Four of these cushion the landing of a 26 kg spray multicopter. Each sits on the end of a level 16 mm tube, where 105 mm is free between a leg clamp and the tube's end. The clamp reaches 11 mm below the tube's axis and must not touch the ground when the aircraft stands. A plug closes the tube's end; its head is 18 mm across and 4 long. The sleeve has to stay put without a tool and be easy to replace, because farm tracks wear it out. A touchdown at 1 m/s brings about 3.3 J to each, and a 2 g landing 130 N. It meets mud, stones, pesticide and water. 240 a year.

A plain length of thick extruded foam tube can do this, cut to 100 mm so that it fits the 105 available. No mould is needed, and a worn one costs little to replace.

The outside is 40 mm. With the clamp reaching 11 below the axis, the sleeve holds it 9 mm off the ground, and that is also the travel before metal touches. An outside of 30 would leave 4 mm, too little for a touchdown at 1 m/s: 3.3 J in 4 mm takes 825 N on average, on a footprint that averages 1400 mm², so about 0.6 MPa. A firm foam gives about 0.2 and would take a third of the energy before the clamp strikes the ground. Over 9 mm the footprint averages 2350 mm², so the same foam gives 470 N and can take about 4 J. The thicker sleeve stands the aircraft 5 mm higher and changes no other part. How much of the 3.3 J the foam really takes has to be tested. The grade must be firm, or the standing weight alone would use up the travel.

The bore is 15.6, so the foam is stretched by 0.4 over the tube and grips it without glue. The plug's head, wider than the tube, helps to keep it from creeping off the end.

The part in OpenSCAD (millimetres):

```openscad
// Skid sleeve, standing on end: z runs along the tube, which lies level on the aircraft.

$fn = 96;

LEG_D = 16;
SLEEVE_D = 40;  // leaves 9 of travel under the leg clamp
SLEEVE_L = 100;
SLEEVE_BORE = LEG_D - 0.4;  // the foam is stretched over the tube

eps = 0.1;

difference() {
    cylinder(d = SLEEVE_D, h = SLEEVE_L);
    translate([0, 0, -eps])
        cylinder(d = SLEEVE_BORE, h = SLEEVE_L + 2 * eps);
}
```
